- Job: the left-hand base of a robot's scissor lift, on a welded chassis. It seats a guide rail, a fixed pivot and two guide posts.
- Datum: robot centre, on top of the 5 mm floor plate; x to the left, y rearward.
- Rail: 15 mm wide, 140 long, centred at x 152, y -60, M4 holes at 60 mm pitch. It must lie dead straight.
- Pivot lug: base x 144.5 to 194, y 20 to 100. Four M8 at 30 x 62 mm and two 10 mm dowels 62 mm apart in y, all centred on x 168, y 60.
- Post feet: at x 165, y ±175; 66 mm flange, 32 mm pilot 4 mm deep, four M6 on a 53 mm circle.
- All seats are level, 9 mm above the floor plate.
- Room: a rib's face at x 200, a wall's at y -218. Another wall crosses at y 108 to 116, 12.5 mm up. The floor plate under the pad has 6.6 mm holes at x 180, y -100 and -20, and at x 150, y 130.
- Load: up to 18 kN rearward on the pivot.
- 1,000 a year.

Four seats must share one level on a chassis that welding will distort, so they cannot be finished beforehand. The pad is laser cut from 12 mm S355, welded in, and then milled 3 mm down to the 9 mm level. The pilot, dowel and tapped holes are finished in the same set-up: a laser's cut is too rough for the dowels, and welding would shift the holes.

The milling also makes the rail's guide. The rail bed stops at x 159.5, and the 3 mm step left there is a straight edge for the rail's flank. The feet get round-ended beds 68 mm wide for their 66 mm flanges, and 32 mm holes for their pilots. The pivot's bed has R10 corners, from a 20 mm cutter.

The pivot's thrust goes through the two dowels, not the screws: 18,000 / (2 x 10 x 9) = 100 MPa of bearing pressure, which S355 takes easily. Three 6.6 mm holes let the weldment be screwed to the mill's table close to the cuts.

CAD program (CadQuery, mm):

```python
"""Lift pad. The left bed of one scissor and two guide posts. The rail lies against its bed's edge, the feet have pilots and the pivot lug has dowels."""

import math

import cadquery as cq

SIDES = (1, -1)


def circle_of(pcd, count, start=0, centre=(0, 0)):
    angles = [math.radians(start + 360 * k / count) for k in range(count)]
    return [(centre[0] + pcd / 2 * math.cos(a), centre[1] + pcd / 2 * math.sin(a)) for a in angles]


def corners(size, centre=(0, 0)):
    """The corners of a rectangle; two points if one side is 0."""
    return list(dict.fromkeys((centre[0] + i * size[0] / 2, centre[1] + j * size[1] / 2) for i in SIDES for j in SIDES))


RIB_X = 200
THRUST_WALL_Y = -218
PAD_X, PAD_Y, PAD_T, PAD_STOCK = 132, 214, 9, 12  # the beds are milled into the stock after welding
PAD_BED_X, PAD_BED_YS, PAD_CUTTER, PAD_CLAMPS = 199, (14, 103), 20, [(180, -100), (180, -20), (150, 130)]
INNER_X, OUTER_X, PIVOT_Y = 152, 168, 60
RAIL_W = 15
RAIL_Y = -60
RAIL_PITCH = 60
PIVOT_HOLES = (30, 62)
PIVOT_DOWELS = (0, 62)
DOWEL_D = 10
GUIDE_X = 165
GUIDE_Y = 175
FOOT_PILOT = (32, 4)
FOOT_HOLES = circle_of(53, 4, 45)
CLEAR = {3: 3.4, 4: 4.5, 5: 5.5, 6: 6.6, 8: 9, 10: 11}  # ISO 273, medium


def rail_holes(x):
    return [(x, RAIL_Y + k * RAIL_PITCH) for k in (-1, 0, 1)]


posts, edge, (near, far) = corners((0, 2 * GUIDE_Y), (GUIDE_X, 0)), INNER_X + RAIL_W / 2, PAD_BED_YS

pad = (
    cq.Workplane("XY")
    .moveTo(PAD_X, THRUST_WALL_Y)
    .rect(RIB_X - PAD_X, PAD_Y - THRUST_WALL_Y, centered=False)
    .pushPoints(rail_holes(INNER_X))
    .circle(4 / 2)
    .pushPoints([(x + u, y + v) for x, y in posts for u, v in FOOT_HOLES])
    .circle(6 / 2)
    .pushPoints(corners(PIVOT_HOLES, (OUTER_X, PIVOT_Y)))
    .circle(8 / 2)
    .pushPoints(corners(PIVOT_DOWELS, (OUTER_X, PIVOT_Y)))
    .circle(DOWEL_D / 2)
    .pushPoints(posts)
    .circle(FOOT_PILOT[0] / 2)
    .pushPoints(PAD_CLAMPS)
    .circle(CLEAR[6] / 2)
    .extrude(PAD_STOCK)
)

beds = (
    cq.Workplane("XY", origin=(0, 0, PAD_T))
    .polyline([(0, -GUIDE_Y), (edge, -GUIDE_Y), (edge, near), (PAD_BED_X, near), (PAD_BED_X, far), (0, far)])
    .close()
    .extrude(PAD_STOCK)
    .edges("|Z")
    .edges(">X")
    .fillet(PAD_CUTTER / 2)
)
post_beds = (
    cq.Workplane("XY", origin=(0, 0, PAD_T))
    .pushPoints([(PAD_X, y) for x, y in posts])
    .slot2D(2 * (PAD_BED_X - PAD_X), 2 * (PAD_BED_X - GUIDE_X))
    .extrude(PAD_STOCK)
)

result = pad.cut(beds).cut(post_beds)
```
